The robot's upper arm closes with a cable-side half, and that half is yours. It supports the far ends of the shoulder and elbow joints and leads the harness from one to the other.

Datum: middle of the shoulder axis, z up the arm, this half toward -y. The drive half meets it at y -31, with M5 threads at (x, z) (-22, 72), (56, 62), (15, 155), (52, 155) and pressed 5 mm dowels at (-34, 45) and (74, 117), standing out 6 mm. A bearing, 100 outside and 10 wide, sits on the shoulder axis with its outer face at y -71. At z 270 a steel journal enters: spigot 50, flange 66 seated at y -83, six M3 on 59. The elbow turns inside y -66.5, and the shoulder's cheek, its head 59 in radius about the shoulder axis, begins at y -72.5. Beyond that head this half has a cheek of its own, which a cover closes at y -94, radius 51 about (31, 117) and (0, 270), its -x edge hollowed to radius 201.5 about (-222, 138). Its six M4 screws stand at (-7, 314), (-30, 220), (-13.5, 136), (40, 73), (69, 150) and (53, 229). Inside, at y -81, sit the harness's tie plate, on two M3 at (-4, 151.5) and (-4, 162.5), and an M4 earth screw at (-2, 116).

The harness is 12.6 mm thick. A crash puts about 10.5 kN on the shoulder bearing. Indoor use, 1,500 a year.

I make this half as an A356 casting from a metal die with a sand core, treated to T6. The harness needs a closed channel that changes planes, from the barrel out into the cheek, and a core forms that directly. It passes through a window up to 56 x 66 mm.

The bearing is pressed 0.05 mm tight into a bored seat with a shoulder behind it. The journal's 50 mm bore runs through a hub 15 mm long, which keeps it square.

The dowels are 129.8 mm apart, and hole positions scatter by some hundredths. Two round holes would sometimes refuse to go together, so the front dowel gets a reamed hole. The rear one gets a slot 5.02 wide and 6.02 long that points at the first. It still fixes the angle.

The M5 heads sit deep in counterbores with 11 mm of metal under them, so short screws clamp the split directly.

The part in CadQuery (millimetres):

```python
"""Upper arm side."""

import math
import cadquery as cq

UPPER_ARM = 270
CENTRE = [(0, 0)]
AT_J3 = [(0, UPPER_ARM)]
MARK, MARK_DEPTH, MARK_LENGTH = 4, 1.5, 5
WALL, STOCK, PRINT = 5.5, 1.5, 16  # cast wall, machining stock, length of a core print
DRAFT = math.tan(math.radians(1.2))
LEAD = 0.4
PITCH = {3: 0.5, 4: 0.7}
CLEAR = {5: 5.5}
COUNTERBORE = {5: 9.5}


def polar(r, angle, centre=(0, 0)):
    return centre[0] + r * math.cos(math.radians(angle)), centre[1] + r * math.sin(math.radians(angle))


def bolt_circle(d, count, start=0, centre=(0, 0)):
    return [polar(d / 2, start + 360 * k / count, centre) for k in range(count)]


def shifted(points, by):
    return [(u + by[0], v + by[1]) for u, v in points]


J2_BEARING = (80, 100, 10)
J3_BEARING = (50, 65, 7)
EARTH_THREAD = 9.5
TIE_PITCH = 11
TIE_UPRIGHT = [(0, -TIE_PITCH / 2), (0, TIE_PITCH / 2)]
SPLIT = -31  # shoulder and upper arm are each two castings that meet here
SPLIT_GRIP, SPLIT_BOSS, DOWEL = 11, 16, (5, 12)
DOWEL_TRAVEL = 0.5  # room each way along the slot
ARM_HALF, ARM_GAP, POD_FLOOR, ARM_SEAM = 71, 68, 79, 94
ARM_SIDE = [(0, 0, 58.5), (209, 15, -150), (31, 117, 52.5), (0, UPPER_ARM, 52.5), (-222, 138, -200)]
POD = [(31, 117, 51), (0, UPPER_ARM, 51), (-222, 138, -201.5)]
POD_BLEND = [(ARM_HALF - 0.5, 5), (ARM_HALF + 3, 2.4), (ARM_HALF + 9, 1), (ARM_HALF + 18, 0.2)]  # y, drop of the lower end
ARM_FORK = [(-110, 100, 16), (-35, 119, 22), (5, 159, -7), (50, 136, -30), (130, 140, 16), (130, 360, 16), (-110, 360, 16)]
ARM_COVER_SCREWS = [(-7, 314), (-30, 220), (-13.5, 136), (40, 73), (69, 150), (53, 229)]
ARM_BOLTS, ARM_DOWELS = [(-22, 72), (56, 62), (15, 155), (52, 155)], [(-34, 45), (74, 117)]
POD_TIE, POD_EARTH, POD_TIE_LEVEL = (-4, 157), (-2, 116), -81
POD_WINDOW = [(25, 84, 12), (44, 104, 16), (44, 122, 16), (20, 122, 16)]
J3_JOURNAL = (66, 59, 44)
J3_JOURNAL_SEAT = -83
CLOSE = 0.02
PRESS = 0.05


def tangent(first, second, inset=0):
    """The ends of the straight from one circle (u, v, r) to the next."""
    (au, av, ra), (bu, bv, rb) = [(u, v, r - inset) for u, v, r in (first, second)]
    heading = math.atan2(bv - av, bu - au) + math.asin((ra - rb) / math.hypot(bu - au, bv - av))
    out = math.sin(heading), -math.cos(heading)
    return (au + out[0] * ra, av + out[1] * ra), (bu + out[0] * rb, bv + out[1] * rb)


def outline(y, circles, inset=0):
    """A closed run of arcs and tangents, anticlockwise round circles (x, z, r)."""
    runs = [tangent(a, b, inset) for a, b in zip(circles, circles[1:] + circles[:1])]
    path = cq.Workplane("XZ", origin=(0, y, 0)).moveTo(*runs[0][0])
    for (_, q), (following, _) in zip(runs, runs[1:] + runs[:1]):
        path = path.lineTo(*q).tangentArcPoint(following, relative=False)
    return path.close()


def lofted(rows):
    """A body through rows of (y, circles, inset)."""
    return cq.Workplane(obj=cq.Solid.makeLoft([outline(*row).val() for row in rows], True))


def prism(y0, y1, circles, inset=0):
    return outline(y0, circles, inset).extrude(y0 - y1)


def rods(y0, y1, d, points=CENTRE):
    """Round bosses from y0 to y1."""
    return cq.Workplane("XZ", origin=(0, y0, 0)).pushPoints(points).circle(d / 2).extrude(y0 - y1)


def slot(y0, y1, d, ends):
    return prism(y0, y1, [(*p, d / 2) for p in ends])


def turned(profile, points=CENTRE):
    """Bodies turned about y from (radius, y) corners."""
    one = cq.Workplane("XY").polyline(profile).close().revolve(360, (0, 0), (0, 1)).val()
    return cq.Workplane("XY").newObject([one.moved(cq.Location((x, 0, z))) for x, z in points])


DRILL_POINT = math.tan(math.radians(20)) / 2  # length of a 140 degree point, in diameters
TAP_RUNOUT, REAM_RUNOUT, REAM_STOCK = 2, 1, 0.2  # pitches under a thread; mm under a reamer; mm left for it


def tapped(top, d, points, depth=None):
    bottom = top + (depth or 2 * d + 0.5)
    core, end = d - PITCH[d], bottom + TAP_RUNOUT * PITCH[d]
    return turned([(0, top), (d / 2, top), (d / 2, bottom), (core / 2, bottom), (core / 2, end), (0, end + core * DRILL_POINT)], points)


def seat(top, bottom, d, points=CENTRE):
    """A bore with a lead at its mouth."""
    return turned([(0, top), (d / 2 + LEAD, top), (d / 2, top + LEAD), (d / 2, bottom), (0, bottom)], points)


def arm_skin():
    near, waist = -2 * SPLIT * DRAFT, (ARM_GAP - SPLIT) * DRAFT
    body = lofted([(-ARM_HALF, ARM_SIDE, near - 0.7), (-ARM_GAP, ARM_SIDE, near - 0.8), (SPLIT, ARM_SIDE, waist - 0.8)])

    # the room between the two cheeks, drafted toward the split
    fork = lofted([(-ARM_GAP, ARM_FORK, -near), (SPLIT, ARM_FORK, -waist), (ARM_GAP, ARM_FORK, 0)])
    fork = fork.faces("<Y").edges().fillet(9)

    pod = lofted([(-ARM_HALF + 1, POD, (ARM_HALF - 1 - ARM_SEAM) * DRAFT), (-ARM_SEAM, POD, 0)])
    x, z, r = POD[0]
    blend = cq.Solid.makeLoft([
        cq.Workplane(cq.Plane(origin=(x - drop / 3, -y, z - drop), xDir=(0, 0, 1), normal=(0, -1, 0)))
        .circle(r - 0.3 - drop / 10).val()
        for y, drop in POD_BLEND])

    barrel = turned([
        (0, -ARM_GAP), (55 + (ARM_HALF + STOCK - ARM_GAP) * DRAFT, -ARM_GAP),
        (55 + (STOCK - 0.3) * DRAFT, -ARM_HALF - 0.3), (0, -ARM_HALF - 0.3)])

    return body.cut(fork).union(pod).union(cq.Workplane(obj=blend)).union(barrel)


def arm_core():
    fork = ARM_FORK[:2] + [(9, 155, -3.5 - WALL - 1.5)] + ARM_FORK[3:]
    return (
        prism(SPLIT + PRINT, -ARM_HALF + WALL + 1, ARM_SIDE, WALL + 1)
        .cut(prism(-100, 100, fork, -WALL - 1.5))
        .union(prism(-ARM_GAP - WALL - 1, -ARM_SEAM - PRINT, POD, WALL))
        .cut(rods(-ARM_GAP, -ARM_SEAM - PRINT, 12, ARM_COVER_SCREWS))
        .cut(rods(-ARM_HALF, SPLIT + SPLIT_BOSS, 17, ARM_BOLTS))
        .cut(rods(SPLIT - PRINT, SPLIT + PRINT, 13, ARM_DOWELS))
        .cut(rods(-ARM_HALF, -ARM_HALF + J2_BEARING[2] + 4, 113))
        .cut(rods(-ARM_GAP, J3_JOURNAL_SEAT - STOCK, J3_JOURNAL[0] + 6, AT_J3))  # hub of the journal
        .cut(slot(-ARM_GAP, POD_TIE_LEVEL - STOCK, 10, shifted(TIE_UPRIGHT, POD_TIE)))
        .cut(rods(-ARM_GAP, POD_TIE_LEVEL - STOCK, 11, [POD_EARTH]))
        .union(rods(-50, -ARM_HALF - PRINT, J2_BEARING[1] - 6))
        .union(prism(-55, -ARM_SEAM - PRINT, POD_WINDOW))
        .union(rods(-ARM_GAP + 10, -ARM_SEAM - PRINT, J3_BEARING[0] - 2 * STOCK, AT_J3))
    )


J3_MARK = 55

blank = arm_skin().cut(arm_core())

# The joint between the link's two castings
dowel_hole, dowel_slot = ARM_DOWELS
toward = math.degrees(math.atan2(dowel_hole[1] - dowel_slot[1], dowel_hole[0] - dowel_slot[0]))
floor = SPLIT - DOWEL[1] / 2 - 1
core = DOWEL[0] - REAM_STOCK
reamed = turned([
    (0, SPLIT), (DOWEL[0] / 2, SPLIT), (DOWEL[0] / 2, floor), (core / 2, floor),
    (core / 2, floor - REAM_RUNOUT), (0, floor - REAM_RUNOUT - core * DRILL_POINT)], [dowel_hole])
piece = (
    blank
    .cut(reamed)
    .cut(slot(SPLIT, floor, DOWEL[0] + CLOSE, bolt_circle(2 * DOWEL_TRAVEL, 2, toward, dowel_slot)))
    .cut(rods(SPLIT, SPLIT - SPLIT_GRIP - 1, CLEAR[5], ARM_BOLTS))
    .cut(rods(-POD_FLOOR, SPLIT - SPLIT_GRIP, COUNTERBORE[5], ARM_BOLTS))
)

# J2 bearing, J3 journal and its flange
piece = (
    piece
    .cut(seat(-ARM_HALF - 0.3, -ARM_HALF + J2_BEARING[2], J2_BEARING[1] - PRESS))
    .cut(rods(J3_JOURNAL_SEAT - 2, J3_JOURNAL_SEAT, J3_JOURNAL[0] + 1, AT_J3))
    .cut(seat(J3_JOURNAL_SEAT, -ARM_GAP + 1, J3_BEARING[0], AT_J3))
    .cut(tapped(J3_JOURNAL_SEAT, 3, bolt_circle(J3_JOURNAL[1], 6, 0, AT_J3[0])))
)

# Zero marks of J3 and J2
mark = [polar(POD[1][2] + 0.5 + out, J3_MARK, AT_J3[0]) for out in (MARK, MARK / 2 - MARK_DEPTH)]
piece = (
    piece
    .cut(slot(-ARM_GAP, -ARM_GAP - MARK_LENGTH, MARK, mark))
    .cut(slot(-ARM_HALF, -ARM_HALF + 8, 4, [(-64, 0), (-58.5, 0)]))
)

# Earth boss, tie plate and cover
result = (
    piece
    .cut(rods(POD_TIE_LEVEL - 2, POD_TIE_LEVEL, 13, [POD_EARTH]))
    .cut(tapped(POD_TIE_LEVEL, 4, [POD_EARTH], EARTH_THREAD))
    .cut(slot(POD_TIE_LEVEL - 2, POD_TIE_LEVEL, 12, shifted(TIE_UPRIGHT, POD_TIE)))
    .cut(tapped(POD_TIE_LEVEL, 3, shifted(TIE_UPRIGHT, POD_TIE)))
    .cut(tapped(-ARM_SEAM, 4, ARM_COVER_SCREWS))
)
```
